Design the cushion on which each corner of a spraying drone lands.

- It surrounds a 17 mm aluminium tube, bent to R 34, whose two straight axes meet at the heel at 72.6 degrees. One leg is level, the other goes up to the strut.
- Cover the tube from 100 mm along the level leg to 56 mm up the other, measured from where the axes meet. Other tubes begin there, with a sleeve 24 mm across on the level one, which must stay off the ground.
- The plane of the bend leans 18 degrees from vertical.
- A hard landing puts 213 N on it.
- It must never slip off, and must stand sun, water and crop spray.
- 2,000 a year.

The foot is pressed in EPDM and cured round the bent tube. It grips the whole bend that way, and can't slide past it. EPDM stands weather and water-based spray.

Its section is 34 mm in the plane of the bend and 36 across. That leaves 8.5 mm of rubber on the tube's underside and 9.5 at its sides. The neighbouring 24 mm sleeve then clears the ground by about 7 mm before the rubber gives.

Because the bend leans, the foot doesn't stand on a flat side but on a lower corner. The corners are therefore rounded to R 11, so the load falls on a broad curve instead of an edge that would tear. One section follows the tube all the way, which keeps the mould simple: two halves that part along the plane of the bend. The ends have a 2 mm radius.

The model, in OpenSCAD:

```openscad
// Foot. The tube's axes meet at the origin. The bend is drawn flat, in the XY plane; on the drone that plane stands 18 degrees from vertical.

$fn = 192;
eps = 0.01;

SPLAY = 25;
ELBOW_D = 17;
ELBOW_R = 34;
FOOT_W = 34;
FOOT_T = 36;
FOOT_EDGE = 11;
FOOT_UP = 56;
FOOT_ALONG = 100;
END_FILLET = 2;
STRUT_WAY = [sin(SPLAY) * cos(45), -sin(SPLAY) * sin(45), -cos(SPLAY)];
ELBOW_ANGLE = acos(-STRUT_WAY.y);
ELBOW_TANGENT = ELBOW_R / tan(ELBOW_ANGLE / 2);

// Sweeps a flat section round the heel, between the two straight legs.
module heel_bend() {
    translate([ELBOW_TANGENT, ELBOW_R, 0])
        rotate([0, 0, 90 + ELBOW_ANGLE])
            rotate_extrude(angle = 180 - ELBOW_ANGLE)
                translate([ELBOW_R, 0])
                    children();
}

// Stands its children on the end of the bend, with z along the level leg.
module along_leg() {
    translate([ELBOW_TANGENT - eps, 0, 0])
        rotate([90, 0, 90])
            children();
}

module round_the_heel(d, extra) {
    heel_bend() circle(d = d);
    along_leg()
        cylinder(d = d, h = FOOT_ALONG + extra - ELBOW_TANGENT + eps);
    rotate([0, 0, ELBOW_ANGLE])
        along_leg()
            cylinder(d = d, h = FOOT_UP + extra - ELBOW_TANGENT + eps);
}

module at_corners() {
    for (x = [-1, 1], y = [-1, 1])
        translate([x * (FOOT_W / 2 - FOOT_EDGE), y * (FOOT_T / 2 - FOOT_EDGE)])
            children();
}

// A round post with its top edge filleted.
module post(h) {
    rotate_extrude()
        polygon(concat(
            [[0, 0], [FOOT_EDGE, 0]],
            [for (i = [0:16]) let (a = i * 90 / 16)
                [FOOT_EDGE - END_FILLET + END_FILLET * cos(a),
                 h - END_FILLET + END_FILLET * sin(a)]],
            [[0, h]]
        ));
}

module foot_leg(end) {
    along_leg()
        hull()
            at_corners() post(end - ELBOW_TANGENT + eps);
}

module foot_body() {
    heel_bend()
        hull()
            at_corners() circle(FOOT_EDGE);
    foot_leg(FOOT_ALONG);
    rotate([0, 0, ELBOW_ANGLE])
        foot_leg(FOOT_UP);
}

difference() {
    foot_body();
    round_the_heel(ELBOW_D, 5);
}
```
